The head of a small robot nods on two hollow bearings, and a servo drives the right one. This part brings the torque across, up to 0.18 N m at stall, but must put no weight on the servo's shaft.

Distances run outward along the nod axis from the neck's middle plane. The servo's spline has 15 teeth, 4.0 mm over the tips and 3.4 at the roots; it is 3 mm long, ends at 14.5, and takes an M2 screw. The bearing's bore is 6.6 mm across from 12 to 15, then flares to 8 mm at 16. From 18.1 to 19.6 its outer face has a slot 3.6 mm wide across the axis, open at both ends, which reaches 6.6 mm above the axis and 10.7 below. The bearing itself can shift by 0.1 mm. A circuit board lies outside, so stay under 21.

Indoors, 30,000 a year.

Torque has to pass while the two axes may lie slightly apart, so the hub is fixed to the spline and floats in the bearing. It is moulded in acetal, which slides well and forms the fine teeth without a second operation.

The stem is 6 mm across and has 0.3 mm of room all round in the bore. A cross bar, 3.4 mm wide, lies in the slot with 0.1 mm a side, as much as the bearing can shift. It reaches 6.4 mm up and 10 mm down. At stall its rounded ends push with 180 / 15.2 = 12 N, which is light for a bar 1.8 mm thick. The cost of the play is about 0.7° of free movement each way.

The spline socket reaches over 2.5 mm of the teeth and has a flared mouth. The M2 screw clamps a 1.2 mm web, and its head sinks into a recess. The bar ends at 20.1 mm, clear of the board.

CAD program (build123d, mm):

```python
"""Tilt hub. Along z from the neck's middle plane. It floats in the right trunnion and turns it by a cross bar, so that the servo carries torque only."""

from build123d import *

UPRIGHT = (Align.CENTER, Align.CENTER, Align.MIN)
LARGE_CLEAR = 2.3
RECESS_D = 4.2
SERVO_COLLAR_H = 3
SPLINE_D, SPLINE_ROOT, SPLINE_TEETH, SPLINE_H = 4, 3.4, 15, 3
HORN_WEB = 1.2
SPLINE_TIP = SERVO_COLLAR_H + SPLINE_H
NECK_X = 14
TILT_SERVO_X = 8.5
PIVOT_X = 12
LEAD_BORE = 6.6
HUB_FLOAT, BAR_W, BAR_T, BAR_UP, BAR_DOWN = 0.3, 3.4, 1.8, 6.4, 10  # the hub's room in the trunnion, and its cross bar
CHEEK_BOSS_X = 18.1


def spline_section(clearance=0.0):
    radii = (SPLINE_D / 2, SPLINE_D / 2, SPLINE_ROOT / 2, SPLINE_ROOT / 2)
    steps = (-0.1, 0.1, 0.4, 0.6)
    with BuildSketch() as section:
        Polygon(*[Vector(r + clearance, 0).rotate(Axis.Z, (k + step) * 360 / SPLINE_TEETH) for k in range(SPLINE_TEETH) for r, step in zip(radii, steps)], align=None)
    return section.sketch


tip, bar = TILT_SERVO_X + SPLINE_TIP, CHEEK_BOSS_X + 0.2
stem, cup, top = LEAD_BORE / 2 - HUB_FLOAT, LEAD_BORE / 2 + 0.6 - HUB_FLOAT, bar + BAR_T
with BuildPart() as hub:
    with BuildSketch(Plane.XY.offset(bar)):
        with Locations((0, (BAR_UP - BAR_DOWN) / 2)):
            RectangleRounded(BAR_W, BAR_UP + BAR_DOWN, 0.6)
    extrude(amount=BAR_T)
    chamfer(hub.edges().group_by(Axis.Z)[0], 0.3)
    with BuildSketch(Plane.XZ):
        Polygon((0, PIVOT_X), (stem - 0.1, PIVOT_X), (stem, PIVOT_X + 0.3), (stem + 0.04, NECK_X + 1.1), (cup, NECK_X + 2.1), (cup + 0.05, top), (0, top), align=None)
    revolve(axis=Axis.Z)
    extrude(Plane.XY.offset(tip) * spline_section(0.02), amount=-SPLINE_H, mode=Mode.SUBTRACT)
    with Locations((0, 0, PIVOT_X)):
        Cone(SPLINE_D / 2 + 0.1, SPLINE_ROOT / 2 - 0.1, 0.4, align=UPRIGHT, mode=Mode.SUBTRACT)
    with Locations((0, 0, tip + HORN_WEB)):
        Cone(RECESS_D / 2 + 0.05, RECESS_D / 2 + 0.15, top - tip - HORN_WEB, align=UPRIGHT, mode=Mode.SUBTRACT)
    Hole(LARGE_CLEAR / 2, 2 * top)

result = hub.part
```
